- Joins the rigid end of a beam position monitor to the beam pipe, vacuum tight.
- Datum: the sealing face, z = 0, and the beam axis; z runs toward the monitor.
- Pipe flange in front: flat face, 69.85 across, 30 bore, eight 1/4-28 holes tapped 12 deep on a 58.72 circle, straddling the vertical.
- Between them, an O-ring of 37.82 inside and 1.78 cord. It must stay in place while the unit is lowered with this face upright.
- Monitor tube behind: 40.6 outside, 30 bore, shoulder at z = 7.6, with a spigot 38.05 across reaching forward to z = 6.8. The joint is permanent.
- The tube's roll angle must be set from this part during joining.
- Screws from behind: 19.05 long under the head, on washers 1.6 thick. Each pulls 3.15 kN.
- 10⁻⁶ torr inside, 120 °C bake, close to a magnet.
- Yearly need: 20.

Stainless 316 suits the vacuum, the weld and the nearby magnet. The flange is turned from both sides, then drilled and given its flat on a mill.

At 7.1 mm thick, it lets the screws stand out 19.05 − 1.6 − 7.1 = 10.35 mm, which fits the 12 mm threads. The holes are 6.7 mm.

The O-ring groove is 1.32 mm deep, for a 26% squeeze. Metal contact outside it sets that squeeze. The inner wall is undercut at 70° behind a 38.5 mm lip, over which the ring is stretched 1.8%, so it can't drop out. The lip is rounded R0.13 so that it doesn't nick the rubber.

Behind, a 0.5 mm boss, 42.6 mm across, gives the weld a 1 mm step outside the tube. Its 38.1 mm socket is 1.2 mm deep, leaving 0.4 mm beyond the spigot, so the shoulder seats first.

A flat 33 mm from the axis lies on the welding plate and sets the roll angle.

The part in CadQuery (millimetres):

```python
"""Fixed flange."""

from math import radians, tan
import cadquery as cq

BORE = 30
LEAD_IN = 0.25  # chamfer that clears the root of a mating shoulder
FLANGE_D, FLANGE_T, FLANGE_CHAMFER = 69.85, 7.1, 0.75
BOLTS, BOLT_CIRCLE = 8, 58.72
BOLT_HOLE = 6.7  # close clearance for the 1/4 inch screws
BOLT_PITCH = 360 / BOLTS
GROOVE_OD, GROOVE_DEPTH = 43.2, 1.32
GROOVE_CORNER = 0.4
GROOVE_ID, DOVETAIL = 38.5, 70  # the ring is stretched over this lip, and the undercut wall behind it keeps it in
GROOVE_LIP_R = 0.13  # so that the lip can't nick the ring
LAND_RELIEF = 0.13  # the face inside the groove stands back
GROOVE_TOP_D = GROOVE_ID + 2 * GROOVE_LIP_R * (1 / tan(radians(DOVETAIL / 2)) - 1)  # the lip before it is rounded
GROOVE_ROOT_D = GROOVE_TOP_D - 2 * (GROOVE_DEPTH - LAND_RELIEF) / tan(radians(DOVETAIL))
FLAT_HEIGHT = 33
BOSS_D, BOSS_H = 42.6, 0.5  # weld boss
SOCKET_D, SOCKET_DEPTH = 38.1, 1.2  # centres the tube
TUBE_SHOULDER = FLANGE_T + BOSS_H


def half_section(*corners):
    """A sketch of (diameter, z) corners, to revolve about z."""
    points = [(d / 2, z) for d, z in corners]
    return cq.Sketch().polygon(points + points[:1])


def ring_groove(bore):
    """The section of a half-dovetail O-ring groove and of the relieved land inside it."""
    floor, land = GROOVE_DEPTH, LAND_RELIEF
    section = half_section((bore, 0), (GROOVE_OD, 0), (GROOVE_OD, floor), (GROOVE_ROOT_D, floor), (GROOVE_TOP_D, land), (bore, land))
    groove = section.vertices(">Y").fillet(GROOVE_CORNER).reset()
    lip = cq.selectors.NearestToPointSelector((GROOVE_TOP_D / 2, land, 0))
    return groove.vertices(lip).fillet(GROOVE_LIP_R).reset()


boss = cq.Workplane("XY").circle(BOSS_D / 2).extrude(TUBE_SHOULDER)
beyond_flat = (
    cq.Workplane("XY")
    .box(FLANGE_D, FLANGE_D, TUBE_SHOULDER, centered=(True, False, False))
    .translate((0, FLAT_HEIGHT, 0))
)
groove = cq.Workplane("XZ").placeSketch(ring_groove(BORE)).revolve(360, (0, 0, 0), (0, 1, 0))

flange = (
    cq.Workplane("XY")
    .circle(FLANGE_D / 2)
    .extrude(FLANGE_T)
    .edges("%CIRCLE")
    .chamfer(FLANGE_CHAMFER)
    .union(boss)
    .cut(beyond_flat)
    .faces(">Z")
    .workplane()
    .cboreHole(BORE, SOCKET_D, SOCKET_DEPTH)
    .faces(">Z")
    .edges(cq.selectors.RadiusNthSelector(0))
    .chamfer(LEAD_IN)
    .cut(groove)
    .faces(">Z")
    .workplane()
    .polarArray(BOLT_CIRCLE / 2, BOLT_PITCH / 2, 360, BOLTS)
    .hole(BOLT_HOLE)
)

result = flange
```
